A server power supply must click into its bay and let go under one thumb, with 20 N at most. Design the sprung catch, 100,000 a year.

Millimetres: x from the case's front, negative outside; y inward from the side wall's outer face; z from the underside. The wall is 0.76 thick. It offers two 3 mm rivets at x 50.8, z 23 and x 66, z 20, and two slots from x 8 to 18.9, 2.1 high, at z 13.8 and 26.2. Through these the catch stands 3 proud and holds the bay's edge at x 8.4. On the way in, the bay's wall must push it back by itself.

The front panel, x 0 to 1.5, has a window from z 12 to 28 that ends at y 6.9. A plastic thumb piece will be moulded round the catch's outer end, centred on x -18, y 7.3, z 20. The thumb pushes it inward.

One strip can be spring, catch and lever together, so there is no pivot to assemble. It is stamped from 0.76 mm stainless 420 while soft, then hardened to 48 HRC.

The leaf is 15 mm wide and lies against the wall. A flat leaf only touches there, so nothing presses the barbs out, and the catch can rattle or sit short if hardening warps it. This one therefore has a bend of 2° toward the wall at x 30, set while the strip is soft. The program draws it free, with the barbs about 3.75 proud; once it is riveted, the wall holds them at 3. Close to the rivets the wall would press the bend straight again, and the leaf would lie unloaded at the barbs. At x 30 the leaf bears on the wall's front edge, 28 mm ahead of the bend, which holds it back by 28 x tan 2° = 1 mm. It then takes about 2 N at the thumb to lift off there, which the 12 N below includes. It moves 5.4 mm before the window's edge stops it, and the barbs are then about 0.5 mm under the wall's outer face. I estimate 12 N at the thumb. Acting 69 mm ahead of the first rivet, that gives 12 x 69 / 1.15 = 720 MPa across the rivet hole, which the hardened strip bears.

Two barbs are bent out of the leaf's edges, with notches beside them to free the bends. They are square in front, to hold the bay's edge, and fall away behind over 8 mm as a ramp for the way in.

Outside the panel the strip steps in to y 7.3 and ends in a tongue 12 mm wide. Two 3 mm holes let the plastic flow through and lock.

CAD program (FreeCAD, mm):

```python
"""Latch spring."""

import FreeCAD as App
import Part
from FreeCAD import Vector

HEIGHT = 40
MID = HEIGHT / 2
T = 0.76  # sheet
RIVET_SINK = (3.1, 4.2)
LATCH_RIVETS = [(50.8, MID + 3), (66, MID)]
LEAF_W = 15
LEAF_R = 1.2
LEAF_END = 71
LEAF_SET, LEAF_SET_X = 2, 30  # the free leaf is bent toward the wall by this angle; all other sizes are as riveted
WEB_X, TONGUE_Y, TONGUE_W, TONGUE_TIP = -5.8, 7.3, 12, -24.5
BARB_X, BARB_L, BARB_LAND, BARB_OUT, BARB_SPAN = 8.4, 10, 2, 3, 12.8  # catch in the CRPS bay's wall
RAMP_SUNK = 0.25
GRIP_X = -8
KEY_HOLES, KEY_D = (-13, -20), 3  # the grip flows through them


def prism(points, z0, height):
    outline = Part.makePolygon([Vector(x, y, z0) for x, y in points + points[:1]])
    return Part.Face(outline).extrude(Vector(0, 0, height))


def fillet(shape, r, middles):
    """Round the edges that have these midpoints."""
    edges = [
        e for e in shape.Edges
        if any(e.CenterOfMass.distanceToPoint(Vector(*m)) < 1e-4 for m in middles)
    ]
    return shape.makeFillet(r, edges)


def patch(x0, x1, z0, z1, r):
    box = Part.makeBox(x1 - x0, 2 * TONGUE_Y, z1 - z0, Vector(x0, 0, z0))
    return fillet(box, r, [(x, TONGUE_Y, z) for x in (x0, x1) for z in (z0, z1)])


def holes(points, d):
    return [
        Part.makeCylinder(d / 2, 2 * TONGUE_Y, Vector(x, 0, z), Vector(0, 1, 0))
        for x, z in points
    ]


def barb_block(y1, width, r):
    z0, z1 = MID - width / 2, MID + width / 2
    box = Part.makeBox(BARB_L, y1 + BARB_OUT, width, Vector(BARB_X, -BARB_OUT, z0))
    return fillet(box, r, [(BARB_X + BARB_L / 2, y1, z) for z in (z0, z1)])


y, root = 1.5 * T, BARB_SPAN / 2 - T / 2 - LEAF_R - 0.4
near, far = y - T / 2, y + T / 2
rear, front = WEB_X - T / 2, WEB_X + T / 2
under, top = TONGUE_Y - T / 2, TONGUE_Y + T / 2

leaf = prism([
    (LEAF_END, near), (rear, near), (rear, under), (TONGUE_TIP, under),
    (TONGUE_TIP, top), (front, top), (front, far), (LEAF_END, far),
], MID - LEAF_W / 2, LEAF_W)
leaf = fillet(leaf, LEAF_R, [(front, far, MID), (rear, under, MID)])
leaf = fillet(leaf, LEAF_R + T, [(rear, near, MID), (front, top, MID)])

blank = patch(GRIP_X, LEAF_END, MID - LEAF_W / 2, MID + LEAF_W / 2, 0.5).fuse(
    patch(TONGUE_TIP, 0, MID - TONGUE_W / 2, MID + TONGUE_W / 2, 2)
)
for z0, z1 in ((0, MID - root), (MID + root, HEIGHT)):
    blank = blank.cut(patch(BARB_X - 1.2, BARB_X + BARB_L + 1.2, z0, z1, 0.4))
blank = blank.cut(holes([(x, MID) for x in KEY_HOLES], KEY_D))
blank = blank.cut(holes(LATCH_RIVETS, RIVET_SINK[0]))
leaf = leaf.common(blank)

# two barbs: square to the front, a ramp to the rear
barbs = barb_block(far, BARB_SPAN + T, LEAF_R + T).cut(barb_block(near, BARB_SPAN - T, LEAF_R))
ramp = prism([
    (BARB_X + BARB_LAND, -BARB_OUT),
    (BARB_X + BARB_L, -BARB_OUT),
    (BARB_X + BARB_L, RAMP_SUNK),
], 0, HEIGHT)

latch = leaf.fuse(barbs.cut(ramp)).removeSplitter()

# free shape: all that lies ahead of the bend is turned toward the wall
behind = Part.makeBox(LEAF_END, 2 * HEIGHT, HEIGHT, Vector(LEAF_SET_X, -HEIGHT, 0))
ahead = latch.cut(behind).rotated(Vector(LEAF_SET_X, far, 0), Vector(0, 0, 1), LEAF_SET)

result = latch.common(behind).fuse(ahead).removeSplitter()
Part.show(result)
```
